- Strut between a bottle's lip and a corkscrew's handle; it also opens crown caps.
- Datum: its pivot, X along the shut handle, Y toward the handle's back; mm.
- Straddles a handle 4.4 thick and turns on a 2.5 rivet, with a washer 5.4 across and 0.6 thick outside each ear.
- Must pass over rivet heads 3.5 across that stand 0.7 proud of each handle face, at (2, 5.4) and (28, -0.2).
- Stands on lips of 27 to 30 diameter, with the pivot about 35 from the glass.
- Caps: 26 diameter, 6 high, up to 2.6 N m.
- Thrust along the strut: take the full cork pull, 450 N.
- Shut, it must end before X = 49, where the worm widens toward its coil. Over the rivet's ends, 1.4 high each, the tool may be 12 thick.
- Wine and water; 300,000 a year.

A channel is stiff as a strut and gives two feet on a round lip. It is made from 1 mm 420 strip in one progressive die (dimpled, pierced, cut out, folded), then hardened and brushed.

At 8.4 mm wide it leaves 1 mm between each cheek and the handle. Each ear is dimpled inward by that 1 mm, so it bears on the handle while the cheek clears the rivet heads by 0.3 mm. The dimple's floor, 6.2 mm across, also sinks the washer, which keeps the thickness over the rivet to 10.4 mm.

The ledges are 5.9 mm deep, and a toe reaches down outside the neck. The smallest full section is at the cap hook's throat: 450/19 in compression plus 450 × 6.5/22 in bending gives about 160 MPa, low for hardened steel.

The hooks open just under 8 mm, enough for a 6 mm cap. The bends have a 1.5 mm inside radius.

The part in CadQuery (millimetres):

```python
"""Lever."""

import cadquery as cq

HOLE_D = 2.7
PLATE_T, LEVER_T = 1, 1
SLOT = 2.4
HANDLE_T = SLOT + 2 * PLATE_T
LEVER_W, LEVER_BEND_R = 8.4, 1.5
WEB_START, WEB_ANGLE, WEB_L = (3.4, -8.5), 7.3, 43.7
EAR_ROOT, EAR_FOOT, EAR_TOP = (3.1, -5.8), (-3.3, -4.4), (-2.9, 5.4)
HOOK_BACK, HOOK_TIP, HOOK_UNDER, HOOK_BACK_R = (8.9, 9.7), (10.5, 8.6), (9.7, 7.5), 32
THROAT, THROAT_FOOT, SLOPE_TOP, SLOPE_R = (6.8, 3.6), (11.7, -0.1), (29.4, 8.4), 75
LEDGE_TIP, LEDGE_ROOT, TOE_TIP = (35, 9.1), (34.2, 3.2), (46.4, -0.1)
DISH_D = 6.2  # the floor of each ear's dimple; its soft slope is struck as a cone
DISH_H = (LEVER_W - HANDLE_T) / 2 - LEVER_T  # the dimples ride up on to the plates by their slopes, and bear there


def round_corners(face, *corners):
    for point, radius in corners:
        corner = cq.selectors.NearestToPointSelector((*point, 0)).filter(face.Vertices())
        face = face.fillet2D(radius, corner)
    return face


# X along the web's underside, Y up the cheeks
WEB = cq.Plane(cq.Location(cq.Vector(*WEB_START), cq.Vector(0, 0, 1), WEB_ANGLE))


def make_cheek():
    """Ear, hook for a 26 mm crown cap, ledge for a bottle lip of 27 to 30 mm, and toe."""
    outline = (
        cq.Workplane("XY")
        .moveTo(*WEB_START)
        .lineTo(*EAR_ROOT)
        .threePointArc(EAR_FOOT, EAR_TOP)
        .radiusArc(HOOK_BACK, HOOK_BACK_R)
        .threePointArc(HOOK_TIP, HOOK_UNDER)
        .threePointArc(THROAT, THROAT_FOOT)
        .radiusArc(SLOPE_TOP, -SLOPE_R)
        .lineTo(*LEDGE_TIP)
        .lineTo(*LEDGE_ROOT)
        .lineTo(*TOE_TIP)
        .lineTo(*WEB.toWorldCoords((WEB_L, 0)).toTuple()[:2])
        .close()
    )
    return round_corners(
        cq.Face.makeFromWires(outline.val()),
        (EAR_ROOT, 0.5), (EAR_TOP, 5), (SLOPE_TOP, 3), (LEDGE_TIP, 0.6), (LEDGE_ROOT, 0.7), (TOE_TIP, 0.6),
    )


def make_channel(inset):
    """The dimpled bar on which the lever's outer face (inset 0) or its inner face lies."""
    half = LEVER_W / 2 - inset
    dish = cq.Workplane(
        obj=cq.Solid.makeCone(DISH_D / 2, DISH_D / 2 + DISH_H, DISH_H, pnt=cq.Vector(0, 0, half - DISH_H))
    )
    return (
        cq.Workplane(WEB)
        .center(0, inset)
        .box(2 * (WEB_L + 1), WEB_L, 2 * half, centered=(True, False, True))
        .edges(cq.selectors.ParallelDirSelector(WEB.xDir))
        .fillet(LEVER_BEND_R + LEVER_T - inset)
        .cut(dish)
        .cut(dish.mirror("XY"))
    )


result = (
    cq.Workplane("XY")
    .newObject([make_cheek()])
    .extrude(LEVER_W, both=True)
    .intersect(make_channel(0))
    .cut(make_channel(LEVER_T))
    .cut(cq.Workplane("XY").circle(HOLE_D / 2).extrude(LEVER_W, both=True))
)
```
